Fingers and tamperers must be kept off two live terminals on an indoor transformer. The cover sits on a flat plinth, 60 x 30.5 mm, whose centre is the datum.

- Terminals: 22 mm either side, along the plinth. Their 8 mm screw heads rise to 7.7 mm when open.
- Fence: an open frame, 29 x 26.5 mm and 3.5 high, stands in the middle. The cover must fit over it only lengthwise.
- Fixing: an M3 screw with a 12 mm shank and a 5.5 mm head enters a nut 1.5 mm below the plinth and 2.4 thick, and should pass right through it. It is tightened to 0.2 N m.
- Seal: the head has a 1.6 mm cross hole, 1.7 mm above its underside. A wire through head and cover must show any opening.
- Meter wires: they leave on both long sides, with lug sleeves up to 6.4 mm.

IP20, flame retardant, 20,000 a year.

Flame-retardant polycarbonate, injection moulded with 1.5 mm walls, gives a tough cap of 59.5 x 30 x 12 mm. Inside it is 27 mm wide, so the 29 mm fence enters only lengthwise.

The middle is lowered to 7 mm. There the 12 mm shank reaches through the nut: 7 + 1.5 + 2.4 = 10.9. A 6 mm pillar under the screw carries its load straight to the plinth, so the cap doesn't bend.

Two fins cross the lowered middle. Their 1.6 mm holes lie 1.7 mm above the screw's seat, in line with the hole in its head. Side pins in the mould form them.

Four arches, 6.5 x 7 mm, pass the lug sleeves and are too small for a finger. They are open to the rim, so the core can shut them off and the cover drops over wires already connected.

CAD program (CadQuery, mm):

```python
"""Terminal cover."""

import cadquery as cq

DRAFT = 1
PLAY = 0.1
TERMINAL_PITCH = 44
COVER_Y, COVER_Z, COVER_H, COVER_WALL, COVER_R = 59.5, 30, 12, 1.5, 2
COVER_EDGE_R, PILLAR_D = 0.8, 6
SADDLE_H, SADDLE_FLOOR, SADDLE_TOP = 7, 18, 23
FIN_PITCH, FIN_T, FIN_H = 23.5, 1.5, 3.5
ARCH_W, ARCH_H = 6.5, 7  # opened to pass a sleeved M4 lug
SEAL_HOLE, SEAL_HOLE_UP, COVER_HOLE = 1.6, 1.7, 3.4


def pair(x, pitch):
    return [(x, -pitch / 2), (x, pitch / 2)]


def cover_form(wall):
    """The cap with its lowered middle, wall inside its outer faces."""
    outline = (
        cq.Sketch()
        .rect(COVER_Y - 2 * wall, COVER_Z - 2 * wall)
        .vertices()
        .fillet(COVER_R - wall / 2)
    )
    floor, top, low, high = SADDLE_FLOOR / 2 + wall, SADDLE_TOP / 2 + wall, SADDLE_H - wall, COVER_H - wall
    saddle = (
        cq.Workplane("XZ")
        .polyline([(-floor, low), (floor, low), (top, high), (-top, high)])
        .close()
        .extrude(COVER_Z, both=True)
        .edges("|Y and <Z")
        .fillet(COVER_EDGE_R)
    )
    return (
        cq.Workplane("XY")
        .placeSketch(outline)
        .extrude(COVER_H - wall, taper=DRAFT)
        .cut(saddle)
        .faces(">Z")
        .edges()
        .fillet(COVER_EDGE_R)
    )


# Two fins across the lowered middle, pierced for the sealing wire
fins = (
    cq.Workplane("XY", origin=(0, 0, SADDLE_H))
    .pushPoints(pair(0, FIN_PITCH))
    .rect(SADDLE_TOP, FIN_T)
    .extrude(FIN_H, taper=DRAFT)
)
seal_hole = (
    cq.Workplane("XZ", origin=(0, 0, SADDLE_H + SEAL_HOLE_UP))
    .circle(SEAL_HOLE / 2)
    .extrude(COVER_Z / 2, both=True)
)
cover = cover_form(0).union(fins).cut(seal_hole).cut(cover_form(COVER_WALL))

# A pillar carries the sealing screw's load down to the plinth
pillar = (
    cq.Workplane(cq.Plane(origin=(0, 0, SADDLE_H), xDir=(1, 0, 0), normal=(0, 0, -1)))
    .circle(PILLAR_D / 2)
    .extrude(SADDLE_H, taper=DRAFT)
)
screw_hole = cq.Workplane("XY").circle(COVER_HOLE / 2).extrude(COVER_H, both=True)
cover = cover.union(pillar).cut(screw_hole)

# Wire arches in both long sides
r = ARCH_W / 2
arch = (
    cq.Workplane("XZ")
    .moveTo(-r, ARCH_H - r)
    .lineTo(-r - PLAY, 0)
    .lineTo(r + PLAY, 0)
    .lineTo(r, ARCH_H - r)
    .tangentArcPoint((-ARCH_W, 0))
    .close()
    .extrude(COVER_Z, both=True)
)
for x in (-TERMINAL_PITCH / 2, TERMINAL_PITCH / 2):
    cover = cover.cut(arch.translate((x, 0, 0)))

result = cover
```
